Lid for the top of a robot's column, at 1.56 m, where people see it and rest a hand. 100 a year, indoors.

Datum: the level top edges of the column's sheets, and its front face.

- The column measures 140 mm across and 116 mm front to back, outside. Its two front corners are rounded to 3.5 mm; the rear ones are square.
- The lid must end flush with all four sides.
- It comes off together with the back panel, a 1.5 mm aluminium sheet whose top edge lies under the lid's rear edge.
- The side covers have M3 tabs level with the datum, 21 mm behind the front face and 58 mm either side of the middle.
- Screw heads inside the column end 1.1 mm below the datum. The lid must not touch them under 50 N at its middle.

The lid rests on the column's edges all round, so it needs no flanges of its own. A flat blank, laser cut to 140 x 116 mm with two 3.5 mm corners, follows the outline exactly. Left as cut, though, its upper edges and rear corners would be sharp, just where a hand rests. They are broken by 0.5 mm, after welding and before coating. The side covers' designer is asked to break their rear edges by the same 0.5 mm, or these would stand 0.35 mm proud under the lid's corners.

The open question is thickness, because the screw heads are only 1.1 mm below. Treated as a plate resting on its edges, 1.5 mm aluminium sinks 0.148 x 50 x 116² / (70,000 x 1.5³) = 0.4 mm under a 50 N hand. That clears the heads wherever they stand. A 1 mm sheet would sink 1.4 mm at its middle.

To leave with the back panel, the lid is welded along its rear edge to that sheet, so both are 5052. Two 3.4 mm holes take the M3 screws into the side covers' tabs. Powder coating comes after welding, so that lid and panel share one unbroken finish.

CAD program (FreeCAD, mm):

```python
"""Column cap. z = 0 is its underside, on the column's top edges; the column's front face is at x = -20."""

import FreeCAD as App
import Part
from FreeCAD import Vector

SKIN = 1.5
BEND_R = 2
FRONT_X = -20
BACK_X = 96
COLUMN_W = 140
JAMB_Y = 58
CAP_LUG_X = 1
EDGE_BREAK = 0.5  # where hands rest; made after welding, before coating
METRIC = {2: (0.4, 2.4, 3.8), 2.5: (0.45, 2.9, 4.5), 3: (0.5, 3.4, 5.5), 4: (0.7, 4.5, 7), 5: (0.8, 5.5, 8.5), 6: (1, 6.6, 10), 8: (1.25, 9, 13)}
TOL = 0.01


def drill(shape, places, d, depth):
    return shape.cut([Part.makeCylinder(d / 2, depth, p - Vector(0, 0, depth)) for p in places])


def clear(shape, places, m, depth):
    return drill(shape, places, METRIC[m][1], depth)


def spots(points, z):
    return [Vector(x, y, z) for x, y in points]


y, r = COLUMN_W / 2, BEND_R + SKIN
cap = Part.makeBox(BACK_X - FRONT_X, COLUMN_W, SKIN, Vector(FRONT_X, -y, 0))
front_corners = [e for e in cap.Edges
                 if abs(e.CenterOfMass.x - FRONT_X) < TOL and abs(e.CenterOfMass.z - SKIN / 2) < TOL]
cap = cap.makeFillet(r, front_corners)

top_edges = [e for e in cap.Edges if abs(e.CenterOfMass.z - SKIN) < TOL]
rear_corners = [e for e in cap.Edges
                if abs(e.CenterOfMass.x - BACK_X) < TOL and abs(e.CenterOfMass.z - SKIN / 2) < TOL]
cap = cap.makeChamfer(EDGE_BREAK, top_edges + rear_corners)
cap = clear(cap, spots([(CAP_LUG_X, s * JAMB_Y) for s in (-1, 1)], SKIN), 3, SKIN)

result = cap
Part.show(result)
```
